Behind the elbow of a welding robot a belt drive must be shut off from spatter, by a piece that also holds and centres the flange of a fixed cable tube on the forearm's roll axis. With x to the side and z up from that axis, the casing's flat rear face has an opening of Ø144 mm, cut off at z = −38 and joined to a bay from x = 88 onward between z = −54 and 40; it has M4 threads at (−68, −34), (−60, 49), (0, 79), (60, 49) and (20, −42), a 4 mm dowel at (−79, 5) and a diamond pin for a 4 mm hole at (86, 44). The tube's flange lies inside, with a Ø39.8 spigot and three M4 on a 50 mm circle, a second lid begins at x = 102, a bracket from x = −52 to 62 takes the face below z = −50 and widens only from 18 mm behind it, and a box stands 7 mm behind the face; 300 a year.

Flat plate does both jobs here, because the casing's face is flat and only 7 mm are free behind it. I take 3.04 mm mild steel, laser cut, tumbled and painted. With a 2.2 mm button head on it, it stands 5.2 mm high.

The outline is a Ø174 disc, cut off at z = −49 above the bracket and widened to x = 101.5, where it closes the near edge of the bay and leaves 0.5 mm to the next lid. Beside the bracket, from x = 84 on, it runs down to z = −65. There it laps the bay's near edge by 4 mm and its lower edge by 11 mm, and clears the bracket by 22 mm. Begun at x = 92, it would let spatter in at the bay's corner, which would lie open between x = 88 and 92 from z = −49 down to −54.

Clearance holes can't centre a tube. So the Ø40 hole in the middle takes the flange's spigot, and two 4.02 mm holes take the casing's pins. These two are reamed in a jig that centres on the Ø40 hole, which ties the tube to the pins and not to the cut edge. Eight 4.5 mm holes take the screws. The Ø40 hole is plugged for painting and the pins' holes are reamed after it, since a coat of 0.08 mm would take 0.16 of the spigot's 0.2 mm play.

The part in CadQuery (millimetres):

```python
"""J4 belt cover."""

from math import sqrt
import cadquery as cq

CLEAR = {3: 3.4, 4: 4.5, 5: 5.5, 6: 6.6, 8: 9.0, 10: 11.0, 12: 13.5}

ELBOW_RISE = 220
J4_AT = (0, ELBOW_RISE)
PLATE = 3.04
J4_BARREL = 174
ELBOW_REAR = -46
EAR_Z = (158, 271)
BELT_COVER_SCREWS = [(-68, 186), (-60, 269), (0, 299), (60, 269), (20, 178)]
BAY_LID_X = 102
TUBE_PILOT = 40
BELT_COVER_DOWELS = [(-79, 225), (86, 264)]
FEEDER_Z = (172, 388)
BAY = (88, 161.5), (166, 260)  # the opening of the motor's bay in the casing's face, in x and z


def make_j4_belt_cover():
    """Closes the rear of the elbow and carries the J4 cable tube. J4, the roll axis, lies at x = 0, z = 220; the casing's face is y = -46, and +y points away from it"""
    low, edge = FEEDER_Z[0] - 1, BAY_LID_X - 0.5
    lap = BAY[0][0] - 4  # covers the bay's lower corner
    radius = J4_BARREL / 2
    arc_start = sqrt(radius**2 - (EAR_Z[1] - ELBOW_RISE) ** 2)
    arc_end = -sqrt(radius**2 - (low - ELBOW_RISE) ** 2)
    return (
        cq.Workplane("XZ", origin=(0, ELBOW_REAR, 0))
        .moveTo(arc_end, low)
        .lineTo(lap, low)
        .lineTo(lap, EAR_Z[0] - 3)
        .lineTo(edge, EAR_Z[0] - 3)
        .lineTo(edge, EAR_Z[1])
        .lineTo(arc_start, EAR_Z[1])
        .threePointArc((-radius, ELBOW_RISE), (arc_end, low))
        .close()
        .extrude(-PLATE)
        .pushPoints(BELT_COVER_SCREWS)
        .circle(CLEAR[4] / 2)
        .cutThruAll()
        .pushPoints(BELT_COVER_DOWELS)
        .circle(4.02 / 2)
        .cutThruAll()
        .pushPoints([J4_AT])
        .circle(TUBE_PILOT / 2)
        .cutThruAll()
        # the tube's flange holes
        .center(*J4_AT)
        .polarArray(50 / 2, 30, 360, 3)
        .circle(CLEAR[4] / 2)
        .cutThruAll()
    )


result = make_j4_belt_cover()
```
